- Mounts a loudspeaker in the ear of a robot's head and backs the ear's grille.
- Datum: the ear's rim; depths run inward, everything on one axis.
- Ear: seat 69.5 mm across down to 3.5 mm, then a bore of 66 mm that narrows to 65.65 mm over 10 mm. This part goes in from outside and is glued to the seat's shoulder.
- Grille: 69 mm disc whose underside lies at 2 mm depth. It is fixed to this part and may be pressed inward with 43 N when the robot is lifted by its ears.
- Loudspeaker: 44 g, fitted from inside the head. Its flange has four 3.2 mm holes on a 33 mm square; a card ring stands 1.2 mm proud in front.
- A foam gasket, 40 mm outside, 35 mm inside and 1 mm thick, seals the card ring and should be squeezed to 0.65 mm.
- 200 a year.

The squeeze of the gasket should not depend on how hard someone turns a screw. Four pads therefore stand 1.85 mm proud on the inner side: 1.2 mm for the card ring plus 0.65 mm for the foam. The loudspeaker's flange pulls down onto them and stops.

Opposite each pad a 7 mm boss rises 8 mm from the same face of the floor. Together they give a 2.3 mm pilot nearly 10 mm long for a tapping screw, and end 1.5 mm short of the grille.

The cup is 65 mm across and slips into the ear's bore. Its 69 mm flange, 1.5 mm thick, lands on the seat's shoulder, so a push on the grille goes straight into the head. The floor is 2.5 mm thick with a 35 mm opening that matches the gasket.

Sintered PA12 makes pads, bosses and flange in one piece without tooling. It is hidden, so it stays unpainted.

The part in OpenSCAD (millimetres):

```openscad
// Speaker cup. Carries the grille; the loudspeaker is screwed from inside the head onto four pads that set the gasket's squeeze.
//
// z = 0 is the floor's face toward the grille, 9 mm below the ear's rim; z points out of the ear.

$fn = 96;
eps = 0.01;

EAR_D = 69;
EAR_X = 108.5;
EAR_BORE = 66;
CUP_T = 1.5;
GRILLE_SEAT = 2;
LARGE_PILOT = 2.3;
SPEAKER_FRAME_PITCH = 33;  // between the screw holes, both ways
CUP_X = 99.5;
CUP_FLOOR = 2.5;
CUP_MOUTH = 35;
GASKET_T = 1;
GASKET_SQUEEZE = 0.35;
SPEAKER_RING = 1.2;
CUP_PAD = SPEAKER_RING + GASKET_T - GASKET_SQUEEZE;
SIDES = [1, -1];  // left, right

top = EAR_X - GRILLE_SEAT - CUP_X;
wall = EAR_BORE / 2 - 0.5;

module at_screws() {
    for (x = SIDES, y = SIDES)
        translate([x * SPEAKER_FRAME_PITCH / 2, y * SPEAKER_FRAME_PITCH / 2, 0])
            children();
}

// Round bar about z, from z0 up to z1.
module peg(d, z0, z1) {
    translate([0, 0, z0])
        cylinder(d = d, h = z1 - z0);
}

module shell() {
    rotate_extrude($fn = 192)
        polygon([
            [CUP_MOUTH / 2, 0],
            [CUP_MOUTH / 2, -CUP_FLOOR],
            [wall - 1, -CUP_FLOOR],
            [wall, 1 - CUP_FLOOR],
            [wall, top - CUP_T],
            [EAR_D / 2, top - CUP_T],
            [EAR_D / 2, top],
            [wall - CUP_T, top],
            [wall - CUP_T, 0]
        ]);
}

difference() {
    union() {
        shell();
        at_screws() {
            peg(7, -CUP_FLOOR, top - CUP_T);
            peg(6, -CUP_FLOOR - CUP_PAD, 0);
        }
    }
    at_screws()
        peg(LARGE_PILOT, -CUP_FLOOR - CUP_PAD - eps, top - CUP_T + eps);
}
```
